Design the cross frame that stands in a survey drone's body between the battery bay and the camera bay. Datum: ground amid the four lift rotors, under the body's centreline; x right, y forward, z up, in mm. The frame's rear face is at y 80 and it has 3 mm of length to stand in.

- Body shell: its inner surface surrounds the frame, about 152 wide, from z 11 upward. The frame must pass its loads into it.
- Wing saddle: rests on the top edge at z 133.
- Battery tray, in front: 3 thick, underside at z 54.
- Camera deck, behind: 3 thick, underside at z 108.
- Both trays locate by two tabs 16 wide at x ±22.

The camera's card and USB socket face forward at about z 86 and must be reached by hand from the battery bay. Four battery leads of 5.2 diameter pass through on the right, near x 58, between z 49 and 61. In a hard landing the camera deck brings 55 N here. Yearly need: 300.

A flat frame with many openings suits laser-cut birch plywood: no tooling, light, and it bonds well to shell and trays. I use 3 mm, the same sheet as the trays.

The outline follows the shell's inside at the narrower of the frame's two faces, so a square-cut edge fits. The trays' tabs enter slots with 0.2 mm of play, which sets their height without a jig. The deck's 55 N on two tabs of 16 x 3 mm is only 0.6 MPa.

The middle window is 120 x 38 mm, from z 63 to 101, so fingers reach the camera's card and socket. A slot of 13 x 28 mm runs into its lower right corner and passes the four leads. Joining the two avoids a thin strip of wood between them. Two more windows, above the deck and below the tray, save weight. The strips between the windows are 14 and 16 mm high, which leaves wood above and below each row of tab slots.

The part in FreeCAD (millimetres):

```python
"""Front frame. The four leads of the battery's socket pass through a slot in the corner of its window."""

import math
import FreeCAD as App
import Part
from FreeCAD import Vector

POD_WALL = 1.0
BOND = 0.15
PLY = 3
POD = [(-228, 34, 61, 129, 95, 2, 2, 0), (-190, 42, 43, 138, 95, 2.5, 2.1, 0), (-130, 54, 23, 145, 98, 4, 2.4, 0), (-40, 68, 11, 151, 104, 3.8, 2.8, 0),
       (80, 77, 10, 153, 108, 3.1, 2.8, 0), (200, 80, 12, 157, 111, 2.6, 2.6, 0.06), (290, 75, 19, 156, 107, 2.3, 2.3, 0.18), (355, 59, 30, 148, 97, 2.1, 2.1, 0.22),
       (400, 39, 43, 129, 86, 2, 2, 0.22), (426, 21, 57, 104, 78, 2, 2, 0.18), (436, 9, 66, 86, 75, 2, 2, 0.1), (438, 3, 71, 78, 74.5, 2, 2, 0)]
POD_DRAFT = 0.035  # slope each side of the seam
SADDLE_Z = 133
FRAMES_Y = (295, 80, -56)  # rear faces of the nose, front and rear frames
BATTERY_Z = 54
DECK_Z = 108
SOCKET_X = 58
FAR = 1500


def between(rows, at):
    """The row at a place between two stations."""
    k = min(max(sum(r[0] <= at for r in rows), 1), len(rows) - 1)
    a, b = rows[k - 1], rows[k]
    return tuple(u + (v - u) * (at - a[0]) / (b[0] - a[0]) for u, v in zip(a, b))


def smooth(rows, count):
    """Rows at even steps along curves that pass through the given rows and never overshoot them."""
    steps = [math.hypot(b[0] - a[0], 4 * (b[1] - a[1])) for a, b in zip(rows, rows[1:])]
    rates = [[(v - u) / h for u, v in zip(a, b)] for a, b, h in zip(rows, rows[1:], steps)]
    slopes = [rates[0], *([2 * p * q / (p + q) if p * q > 0 else 0 for p, q in zip(a, b)] for a, b in zip(rates, rates[1:])), rates[-1]]
    starts, out = [sum(steps[:i]) for i in range(len(steps) + 1)], []
    for i in range(count):
        s = i * starts[-1] / (count - 1)
        k = min(sum(start <= s for start in starts), len(steps)) - 1
        h, t = steps[k], (s - starts[k]) / steps[k]
        out.append([(1 + 2 * t) * (1 - t) ** 2 * a + t * (1 - t) ** 2 * h * p + t * t * (3 - 2 * t) * b + t * t * (t - 1) * h * q
                    for a, b, p, q in zip(rows[k], rows[k + 1], slopes[k], slopes[k + 1])])
    return out


def spline(points, start, end):
    """A cubic spline through points at parameters 0, 1, 2..., with the given derivatives at its ends."""
    ratios, rests = [0.0], [start]
    for a, b in zip(points, points[2:]):
        ratios.append(1 / (4 - ratios[-1]))
        rests.append(((b - a) * 3 - rests[-1]) * ratios[-1])
    slopes = [end]
    for ratio, rest in zip(reversed(ratios), reversed(rests)):
        slopes = [rest - slopes[0] * ratio, *slopes]

    last = len(points) - 1
    poles = [points[0], points[0] + start * (1 / 3)]
    for i in range(1, last):
        poles.append(points[i] * 2 - points[i + 1] + (slopes[i] * 2 + slopes[i + 1]) * (1 / 3))
    poles += [points[-1] - end * (1 / 3), points[-1]]
    curve = Part.BSplineCurve()
    curve.buildFromPolesMultsKnots(poles, [4] + [1] * (last - 1) + [4], [float(i) for i in range(last + 1)], False, 3)
    return curve.toShape()


def pod_section(y, half, bottom, top, mid, full_top, full_bottom, lean):
    """Four quarter superellipses. They lean in from the chine, and have draft from the seams along spine and keel."""
    edges, step = [], math.pi / 16
    for high, power in ((top - mid, full_top), (bottom - mid, full_bottom)):
        inward, down, shares = lean * abs(high), math.copysign(POD_DRAFT * half, high), []
        for k in range(9):
            c, s = abs(math.cos(k * step)), math.sin(k * step)
            reach = (c**power + s**power) ** (-1 / power)
            shares.append((c * reach, s * reach))
        for side in (1, -1):
            points = [Vector(side * (half - inward * v) * u, y, mid + (high - down * u) * v) for u, v in shares]
            start = Vector(-side * inward, 0, high - down) * step
            end = Vector(-side * (half - inward), 0, down) * step
            edges.append(spline(points, start, end))
    return Part.Wire(edges)


def pod_body(inset):
    """The pod without its scoops, inset from the outside. It runs a little past the open tail."""
    rows = smooth([between(POD, POD[0][0] - 8), *POD[1:]], 30)
    inner = []
    for k, r in enumerate(rows):
        a, b = rows[max(k - 1, 0)], rows[min(k + 1, len(rows) - 1)]
        slopes = [math.atan2(b[i] - a[i], b[0] - a[0]) for i in (1, 2, 3)]
        shift = inset * math.sin(slopes[0])
        less = [(inset - abs(shift * math.sin(s))) / math.cos(s) if k < len(rows) - 1 else 0.4 for s in slopes]
        inner.append([r[0] + shift, r[1] - less[0], r[2] + less[1], r[3] - less[2], *r[4:]])
    return Part.makeLoft([pod_section(*r) for r in inner], True, False, False, 8)


TABS_X, TAB_W = 22, 16


def frame_outline(y, top):
    """The pod's inside at the rear face of a frame, up to top. Its x and y are the aircraft's x and z."""
    corners = [Vector(-FAR, y, 0), Vector(FAR, y, 0), Vector(FAR, y, top), Vector(-FAR, y, top)]
    sheet = Part.Face(Part.makePolygon(corners + corners[:1]))
    face = sheet.common(pod_body(POD_WALL + BOND)).Faces[0]
    return face.translated(Vector(0, -y, 0)).rotated(Vector(0, 0, 0), Vector(1, 0, 0), -90)


def opening(x, z, wide, high, radius=0):
    """A cutter through the frame, centred at x and z, with rounded corners."""
    box = Part.makeBox(wide, high, PLY + 2, Vector(x - wide / 2, z - high / 2, -PLY - 1))
    if radius:
        box = box.makeFillet(radius, [e for e in box.Edges if abs(e.CenterOfMass.z + PLY / 2) < 0.01])
    return box


y = FRAMES_Y[1]
top = SADDLE_Z + BOND
trays_z = [BATTERY_Z, DECK_Z]
windows = [(121, 80, 12), (82, 120, 38), (33, 76, 28)]
leads = [(SOCKET_X - 0.5, 62, 13, 28)]

frame = frame_outline(y, top).extrude(Vector(0, 0, -PLY))
for z in trays_z:
    for s in (1, -1):
        frame = frame.cut(opening(s * TABS_X, z + PLY / 2, TAB_W + 0.2, PLY + 0.2))
for z, wide, high in windows:
    frame = frame.cut(opening(0, z, wide, high, min(12, high / 2 - 1)))
for x, z, wide, high in leads:
    frame = frame.cut(opening(x, z, wide, high, 4))

result = frame
Part.show(result)
```
